z is measured up from the joint under the base plate, on the body's axis.
- Rear cover of a drone's control bay. It must keep rain that enters the open top off the electronics, and come off sideways.
- Base plate: rim radius 73.5 mm up to z = 11.2, then a spigot of 70.5 mm up to 14, wrapped in 1.5 mm foam.
- Two M3 screws come up through it at radius 61 mm, at 195° and 315°.
- The power board, 1.6 mm thick, lies on the base plate. At each of these screws it has a slot 11 mm wide, open at its rim.
- Front cover: same outline, meeting at y = -7.5. Together they leave a mouth of radius 47 mm, ending at z = 64.
- A bulkhead stands along y = -7.7 and round the mast at radius 25 to 27 mm. Its top is at z = 37.7, with 1.5 mm foam on it.
- Autopilot top at z = 38.1. The tilting swashplate comes down to 43, and the pitch link on it to 41.3; the swashplate's foot reaches radius 24.8 at z = 40.
- Folded rotor parts come in to radius 69 mm above z = 54.
- 150 a year.

A curved shell with a floor across its inside would need a costly mould for 150 a year, so I print it in PA12 powder, 2 mm thick.

The useful feature is the shelf. It lies at z = 38.7 to 40, between autopilot and swashplate, with 0.6 mm below it and 1.3 mm above. At the bulkhead's own radius of 25 mm, its inner edge would have only 0.2 mm to the swashplate's foot, and a powder print can be 0.3 mm out: it might touch the foot and jam the steering in flight. So that edge lies at radius 25.8 mm, which leaves about 0.9 mm and still covers 1.2 mm of the foam's 2 mm width. The shelf is meant to squeeze the bulkhead's foam from 1.5 to 1 mm, so that putting the hatch on also closes the roof of the dry bay. Held only at the skin, it would be too limp for that near the mast. The 1.2 mm of foam under its edge, at some 0.03 MPa, pushes with 0.036 N/mm, which would bend such a 1.3 mm shelf by about 1.2 mm; so it would lift by about 0.35 mm there and hardly squeeze the foam. Six upright ribs 1.5 mm thick therefore stand on its top, every 30° from 195° to 345°, from radius 48 mm, which is 4 mm outside the swashplate's reach, out to the skin and up to it. They bring the lift down to about 0.2 mm, so that the foam near the mast is squeezed to about 1.2 mm. The skin squeezes the foam round the spigot from 1.5 to 1 mm.

The outside is flush with the base plate up to z = 20, then curves in to the mouth, which keeps it clear of folded rotor parts. Two 7.5 mm posts stand on the plate at the screws, each tied to the skin by a 1.5 mm rib and bored 4 mm for a threaded insert. They stand in the power board's slots, so the hatch is lifted 2 mm before it comes off sideways. The screws enter from below, so none show outside. The edge stops 0.1 mm short of the seam.

The part in build123d (millimetres).

```python
"""Hatch. The control bay's rear cover; its shelf is the roof over the autopilot and the power board."""

import math
from build123d import *

BODY_R = 73.5
BASE_LIP = 11.2
BASE_TOP = 14
SHELL, SHOULDER_H, SHOULDER_MOUTH_R, SHOULDER_SCREW_R = 2, 64, 47, 61
HATCH_TURNS = (195, 315)
HATCH_Y = -7.5
HATCH_GAP = 0.2
SHELF_R = 25.8  # clear of the tilting swashplate's foot
SHELF_Z = 38.7
SHELF_T = 1.3
SHELF_RIB_R, SHELF_RIB_TURNS = 48, range(195, 346, 30)  # from this radius out, ribs hold the shelf down on the bulkhead's foam
FLIP = Rot(180, 0, 0)
HIGH = (Align.CENTER, Align.CENTER, Align.MAX)


def polar(r, turn):
    return r * math.cos(math.radians(turn)), r * math.sin(math.radians(turn))


def ring_of(r, turns, z=0):
    """Places on a circle, their z up."""
    return [Pos(*polar(r, turn), z) for turn in turns]


def under(places):
    return [place * FLIP for place in places]


def annulus(inner, outer, z=0):
    with BuildSketch(Plane.XY.offset(z)) as plan:
        Circle(outer)
        Circle(inner, mode=Mode.SUBTRACT)
    return plan.sketch


def holes(places, d, depth, above=0):
    with Locations(*[place * Pos(0, 0, above) for place in places]):
        Cylinder(d / 2, depth + above, align=HIGH, mode=Mode.SUBTRACT)


def bosses(places, d, depth):
    with Locations(*places):
        Cylinder(d / 2, depth, align=HIGH)


def shoulder_dome(less):
    """The outside, or the room that lies so much inside it."""
    knee = (BODY_R - less, 20)
    with BuildPart() as dome:
        with BuildSketch(Plane.XZ):
            with BuildLine():
                Polyline((SHOULDER_MOUTH_R, SHOULDER_H - less), (0, SHOULDER_H - less), (0, BASE_LIP), (BODY_R - less, BASE_LIP), knee)
                Spline(knee, (71.3 - less, 43 - less / 4), (65 - 0.8 * less, 57 - 0.6 * less), (SHOULDER_MOUTH_R, SHOULDER_H - less), tangents=((0, 1), (-1, 0)))
            make_face()
        revolve(axis=Axis.Z)
    return dome.part


turns = HATCH_TURNS
side = -1

feet = under(ring_of(SHOULDER_SCREW_R, turns, BASE_TOP))
with BuildPart() as inside:
    bosses(feet, 7.5, SHOULDER_H)
    with BuildSketch(Plane.XY.offset(BASE_TOP + 4)):
        with Locations(*[Rot(0, 0, turn) * Pos(SHOULDER_SCREW_R + 8, 0) for turn in turns]):
            Rectangle(12, 1.5)
    extrude(amount=SHOULDER_H)
    if side < 0:
        with BuildSketch(Plane.XY.offset(SHELF_Z + SHELF_T / 2)):
            with Locations(*[Rot(0, 0, turn) * Pos(SHELF_RIB_R + 13, 0) for turn in SHELF_RIB_TURNS]):
                Rectangle(26, 1.5)
        extrude(amount=SHOULDER_H)
        extrude(annulus(SHELF_R, BODY_R, SHELF_Z), SHELF_T)
with BuildPart() as half:
    add(shoulder_dome(0))
    add(shoulder_dome(SHELL) - inside.part, mode=Mode.SUBTRACT)
    holes([Pos(0, 0, SHOULDER_H)], 2 * SHOULDER_MOUTH_R, SHELL)
    holes(feet, 4, 5.5)
    split(bisect_by=Plane((0, HATCH_Y + side * HATCH_GAP / 2, 0), z_dir=(0, side, 0)))

result = half.part
```
